Please design the removable roof of a server's air shroud. It closes three card bays from above and comes off without tools, with at most 15 N on a finger.

Heights are from the system board, x from the centreline, y from the shroud's front. The bay walls end at 78 and the server's lid is at 80.5. The side walls' inner faces are at x = −201.5 and 205.5 at their top, 80, and lean inward by 1° on the way down. The fixed front deck ends at y = 81, but four notches run forward in it to y = 38.5: x −201.5 to −188, −87 to −54, 47 to 87 and 188 to 205.5. These need roofing too. Cross walls stand in the two middle notches at y = 77, 2 mm thick, up to 76.5. Each notch has a shelf at 64 at its front. In the outer two it runs back beside the bay, narrowing to nothing at y = 77; in the middle two it carries ribs up to 71, 10 mm to each side of the notch's middle. The fingers may rest on these. The floor is at 37.5. The bays end at y = 170. The outermost bay walls, at x = ±188.5, are cut down to leave room for a release: the left one to 68 from y = 107.2 to 126, the right one to 57 from y = 109.5 to 134.

The base's walls may be given windows. Two films, 0.5 mm thick, are glued flush into the roof's top. Storage is at −40 to 65 °C, and plastics must be V-0. We need 50,000 a year.

The roof has 2.5 mm between bay walls and lid, so I make it a 2 mm plate in PC-ABS V0, injection moulded with its catches in one piece. Screws would need a tool.

Four fingers fill the deck's notches with 1 mm gaps, 0.6 mm at the side walls. Their 1.3 mm skirts hang 7 mm or more below the plate. On the two middle fingers they end at the cross walls, which keep the cover from sliding back, and a 3 mm corner finds the wall as the cover comes down. A sprung toe at each finger's tip snaps into a window under the deck and keeps the tip from lifting.

Two side tabs do the releasing. Each rises from the bottom bar of a yoke that hangs to 40 mm, so its free end is at the top, where fingers reach it. The 6 mm wide barb laps the leaning side wall by 1.4 mm. The dished pads end at 78.5 mm, clear of the lid. I estimate 5 N a tab, to be tested.

The part in FreeCAD (millimetres):

```python
"""Cover."""

from math import radians, sin, tan

import FreeCAD as App
import Part
from FreeCAD import Vector

WALL = 2
DRAFT = 0.5
SHUT = 3
FILM, FILM_GAP = 0.5, 0.3
FAR = 270  # beyond the product on every side
TOP = 80  # over the system board, on which the shroud stands
SHELF = 64
ROOF = TOP - WALL
LEFT, RIGHT = -201.5, 205.5
BAYS, BAY_W = (-137.5, -3.5, 137.5), 101
EDGES = [x + side * BAY_W / 2 for x in BAYS for side in (-1, 1)]
NOTCHES = list(zip([LEFT, *EDGES[1::2]], [*EDGES[::2], RIGHT]))
CHANNELS = [(LEFT, EDGES[0], 1), (RIGHT, EDGES[5], -1)]
NOTCH_Y = 38.5
CROSS_Y = 77
DECK_Y = 81
COVER_GAP, FINGER_GAP = 0.6, 1
FINGERS = [(a + (COVER_GAP if a == LEFT else FINGER_GAP), b - (COVER_GAP if b == RIGHT else FINGER_GAP)) for a, b in NOTCHES]
FINGER_Y, COVER_Y, COVER_STEP, COVER_REAR, COVER_R = NOTCH_Y + FINGER_GAP, DECK_Y + 0.7, 159.5, 171, 5
COVER_LOBES = [(EDGES[0], -84), (-58, 45), (83.5, EDGES[5])]
COVER_CORNER = [(EDGES[0], COVER_STEP), (-198, 150), (-199.5, 146), (LEFT + COVER_GAP, 146)]
SEAM_X, SEAM_W, SEAM_DEPTH = 50, 0.8, 0.3
T_PATCH = [(-84.5, 63.5, 5), (-57.5, 63.5, 5), (-57.5, 96, 1), (-46, 96, 5), (-46, 116, 5), (-96, 116, 5), (-96, 96, 5), (-84.5, 96, 1)]
L_PATCH = [(56.5, 93, 5), (97, 93, 5), (97, 115, 5), (85.5, 115, 1), (85.5, 148, 5), (56.5, 148, 5)]
SKIRT_T, SKIRT_Z, SKIRT_END, SKIRT_LEAD = 1.3, 71, CROSS_Y - WALL / 2, 3  # the skirts end at the cross walls and keep the toes in
HEEL = [(41, ROOF), (41, SKIRT_Z), (43, SHELF, 2), (50, SHELF, 2), (55, SKIRT_Z), (55, ROOF)]  # the outer fingers rest on it
TOES, TOE_W, TOE_Z, TOE_OUT = [(a + b) / 2 for a, b in FINGERS], 3, 69, 1.55  # sprung toes that snap in below TOE_Z, depth
TOE = [(FINGER_Y + y, z) for y, z in ((0, ROOF), (-(ROOF - TOE_Z) * tan(radians(SHUT)), TOE_Z), (-TOE_OUT, TOE_Z - 2.2),
                                      (-TOE_OUT, TOE_Z - 2.6), (-0.5, TOE_Z - 4.6), (0.3, TOE_Z - 4.6), (1.1, ROOF))]
TABS = [(LEFT, 115.5, 0), (RIGHT, 117.5, 180)]  # x, y, turn
POCKET_L, POCKET_W, POCKET_R, TAB_W, SLIT = 18, 21.5, 3.5, 16, 2
YOKE_X, YOKE_W, YOKE_Z, TAB_ROOT = (1, 4.3), 32, 40, 47
PAD_Z, PAD_TOP, PAD_TAPER, DISH_W = 67, 78.5, 6, 11
PAD = [(1.2, PAD_Z), (4.2, PAD_Z), (11, 72.5), (12.5, PAD_TOP), (10.2, PAD_TOP), (4, 70.2), (1.2, 69)]
DISH = [PAD[5], (9, 73.4), PAD[4], (PAD[4][0], TOP), (PAD[5][0], TOP)]
BARB_W = 6
BARB_Z = 68
BARB_H = 5.5
BARB_OUT = 1.2
PLANES = {"XY": (Vector(0, 0, 1), 0), "XZ": (Vector(1, 0, 0), 90), "YZ": (Vector(1, 1, 1), 120)}  # axis, turn from XY


def outline(corners, grow=0):
    """A polygon through corners (x, y) or (x, y, radius), grown on all sides."""
    points = [Vector(corner[0], corner[1], 0) for corner in corners]
    bends = []
    for i, (corner, point) in enumerate(zip(corners, points)):
        if len(corner) == 3:
            radius = corner[2]
            back = (points[i - 1] - point).normalize()
            ahead = (points[(i + 1) % len(points)] - point).normalize()
            half = back.getAngle(ahead) / 2
            middle = point + (back + ahead).normalize() * (radius / sin(half) - radius)
            bends.append((point + back * (radius / tan(half)), middle, point + ahead * (radius / tan(half))))
        else:
            bends.append((point,))
    edges = []
    for i, bend in enumerate(bends):
        edges.append(Part.LineSegment(bends[i - 1][-1], bend[0]).toShape())
        if len(bend) == 3:
            edges.append(Part.Arc(*bend).toShape())
    face = Part.Face(Part.Wire(edges))
    return face.makeOffset2D(grow) if grow else face


def prism(shape, root, tip, plane="XY"):
    """The shape extruded from root to tip along the plane's normal."""
    axis, turn = PLANES[plane]
    solid = shape.translated(Vector(0, 0, root)).extrude(Vector(0, 0, tip - root))
    return solid.rotated(Vector(0, 0, 0), axis, turn)


def block(x0, x1, y0, y1, root, tip, angle=0):
    """A rectangle extruded from root to tip, narrowing toward the tip by the draft angle."""
    origin = Vector((x0 + x1) / 2, (y0 + y1) / 2, root)
    a, b, height = (x1 - x0) / 2, (y1 - y0) / 2, abs(tip - root)
    inset = height * tan(radians(angle))
    wedge = Part.makeWedge(-a, 0, -b, inset - b, inset - a, a, height, b, b - inset, a - inset)
    return wedge.rotated(Vector(0, 0, 0), Vector(1, 0, 0), 90 if tip > root else -90).translated(origin)


def wall(x, y0, y1, root, tip, thick):
    """A drafted wall that runs with the air."""
    return block(x - thick / 2, x + thick / 2, y0, y1, root, tip, DRAFT)


def seam(x, y0, y1, z):
    return block(x - SEAM_W / 2, x + SEAM_W / 2, y0, y1, z - SEAM_DEPTH, z)


def tab_slits():
    near, far, radius = TAB_W / 2, TAB_W / 2 + SLIT, SLIT / 2 - 0.1
    slit = prism(outline([(near, TAB_ROOT, radius), (far, TAB_ROOT, radius), (far, ROOF), (near, ROOF)]), 0, YOKE_X[1] + 0.5, "YZ")
    return slit.fuse(slit.translated(Vector(0, -near - far, 0)))


def release_tab():
    """A yoke that hangs from the cover; the tab rises from its bottom bar, with a barb outside and a dished pad on top."""
    across = (-TAB_W / 2, TAB_W / 2)
    pad = (
        prism(outline(PAD), *across, "XZ")
        .cut(prism(outline(DISH), -DISH_W / 2, DISH_W / 2, "XZ"))
        .common(block(-POCKET_L, POCKET_L, *across, PAD_Z, TOP, PAD_TAPER))
    )
    root = YOKE_X[0] + 0.5
    barb = [(root, BARB_Z - BARB_H), (root, BARB_Z), (-BARB_OUT, BARB_Z), (-BARB_OUT, BARB_Z - 0.6)]
    return (
        block(*YOKE_X, -YOKE_W / 2, YOKE_W / 2, ROOF, YOKE_Z, DRAFT)
        .cut(tab_slits())
        .cut(block(0, POCKET_L, *across, PAD_Z, ROOF))
        .fuse(pad)
        .fuse(prism(outline(barb), -BARB_W / 2, BARB_W / 2, "XZ"))
        .removeSplitter()
    )


corner = [(SKIRT_END - SKIRT_LEAD, SKIRT_Z), (SKIRT_END, SKIRT_Z), (SKIRT_END, SKIRT_Z + SKIRT_LEAD)]
lead_in = prism(outline(corner), EDGES[0] - 2 * WALL, EDGES[5] + 2 * WALL, "YZ")

plate = [(FINGERS[0][0], COVER_Y), (FINGERS[3][1], COVER_Y), (FINGERS[3][1], COVER_STEP), *COVER_CORNER]
cover = prism(outline(plate), ROOF, TOP)
for lobe in COVER_LOBES:
    cover = cover.fuse(block(*lobe, COVER_STEP, COVER_REAR, ROOF, TOP))
cover = cover.removeSplitter()
rounded = [
    e
    for e in cover.Edges
    if e.BoundBox.ZLength > WALL / 2 and e.CenterOfMass.y > COVER_STEP - 1 and abs(e.CenterOfMass.x) < EDGES[5] + 1
]
cover = cover.makeFillet(COVER_R, rounded)
for finger in FINGERS:
    cover = cover.fuse(block(*finger, FINGER_Y, COVER_Y, ROOF, TOP))
cover = cover.removeSplitter()
for x, y, turn in TABS:
    pocket = [(x + i * POCKET_L, y + j * POCKET_W / 2, POCKET_R) for i, j in ((-1, -1), (1, -1), (1, 1), (-1, 1))]
    cover = cover.cut(prism(outline(pocket), ROOF, TOP))
for patch in (T_PATCH, L_PATCH):
    cover = cover.cut(prism(outline(patch, FILM_GAP), TOP - FILM, TOP))
cover = cover.cut(seam(SEAM_X, COVER_Y, COVER_STEP, TOP))

for x, (x0, x1) in zip(TOES, FINGERS):
    x0, x1 = max(x0, LEFT + YOKE_X[0]), min(x1, RIGHT - YOKE_X[0])
    slit0, slit1 = x - TOE_W / 2 - SLIT, x + TOE_W / 2 + SLIT
    for side, front in (((x0, x0 + SKIRT_T), (x0, slit0)), ((x1 - SKIRT_T, x1), (slit1, x1))):
        skirt = (
            block(*side, FINGER_Y, SKIRT_END, ROOF, SKIRT_Z, DRAFT)
            .fuse(block(*front, FINGER_Y, FINGER_Y + SKIRT_T, ROOF, SKIRT_Z, DRAFT))
            .cut(lead_in)
        )
        cover = cover.fuse(skirt)
    cover = cover.fuse(prism(outline(TOE), -FAR, FAR, "YZ").common(wall(x, 0, CROSS_Y, ROOF, SHELF, TOE_W)))

for (x, y, turn), (side, edge, inward) in zip(TABS, CHANNELS):  # the outer skirts run on to the yokes
    cover = cover.fuse(release_tab().rotated(Vector(0, 0, 0), Vector(0, 0, 1), turn).translated(Vector(x, y, 0)))
    heel = wall(edge - inward * (FINGER_GAP + SKIRT_T / 2), FINGER_Y, SKIRT_END, ROOF, SHELF, SKIRT_T)
    cover = cover.fuse(heel.common(prism(outline(HEEL), -FAR, FAR, "YZ")))
    cover = cover.fuse(
        wall(side + inward * (YOKE_X[0] + SKIRT_T / 2), SKIRT_END - 1, y - YOKE_W / 2 + 1, ROOF, SKIRT_Z, SKIRT_T)
    )

result = cover.removeSplitter()
Part.show(result)
```
